Radio noise leaks from a switch where four metal port housings pass its front wall. This part closes those gaps electrically. With the datum on the board's top at the first port's middle, the housings follow at 26.1 mm pitch; each is 19.15 mm wide and spans z 0.35 to 9.65. The wall's openings are 20.45 x 10.3 mm, centred at z 4.8, and its back is bare zinc.

Between that back and the faces that support the part there are 2 mm. The supports are tabs standing 2.4 mm out from the top and sides of each housing and, below, the edge of the 1.6 mm board. Lamp slots end at z -1.6 and air slots start at z 15.1; neither may be covered. The board with its housings slides in from behind. 5,000 a year.

A 2 mm gap with sheet-metal tolerances asks for something soft, so I take conductive foam, 3 mm thick, squeezed by a third. Separate rings would be four parts to align; one strip of 103.45 x 14.25 mm goes on the wall in one move, with conductive tape.

Its four windows are 18.95 x 9.1 mm, 0.1 mm smaller than the housing on each side, so the foam hugs the metal as the housings slide through. Rims of 3.1 mm remain above and at the ends, enough to cover the wall's gap and lie on the tabs.

The lower edge stops at z -1.6, level with the board's underside and the top of the lamp slots. That leaves a web of 2.05 mm under each window, which also closes the gap between housing and board. So narrow a web is cut on a knife table. The top, at z 12.65, stays below the air slots.

The part in CadQuery (millimetres):

```python
"""Port gasket. It closes all four sides of each cage, the port's metal housing, to the bare back of the front wall.

z = 0 is the board's top and y = 0 the wall's back; x runs from the case's left wall, so the first port's middle is at x = 155.05.
"""

import cadquery as cq

BOARD_T = 1.6
PORTS = [155.05 + i * 26.1 for i in range(4)]
CAGE_W = 18.65
CAGE_H = 8.8
CAGE_T = 0.25
CAGE_LIFT = 0.35  # from the board's top to the cage's underside
CAGE_SIDE, CAGE_TOP = CAGE_W / 2 + CAGE_T, CAGE_H + 2 * CAGE_T
GASKET_T = 3
GASKET_RIM = 3
GASKET_WINDOW = (2 * CAGE_SIDE - 0.2, CAGE_TOP - 0.2, 0.5)  # it hugs the cage

width, height, radius = GASKET_WINDOW
windows = (
    cq.Workplane("XZ")
    .pushPoints([(x, CAGE_LIFT + CAGE_TOP / 2) for x in PORTS])
    .rect(width, height)
    .extrude(-GASKET_T)
    .edges("|Y")
    .fillet(radius)
)

gasket = (
    cq.Workplane("XZ")
    .moveTo(PORTS[0] - CAGE_SIDE - GASKET_RIM, -BOARD_T)
    .rect(
        PORTS[-1] - PORTS[0] + 2 * (CAGE_SIDE + GASKET_RIM),
        BOARD_T + CAGE_LIFT + CAGE_TOP + GASKET_RIM,
        centered=False,
    )
    .extrude(-GASKET_T)
    .cut(windows)
)

result = gasket
```
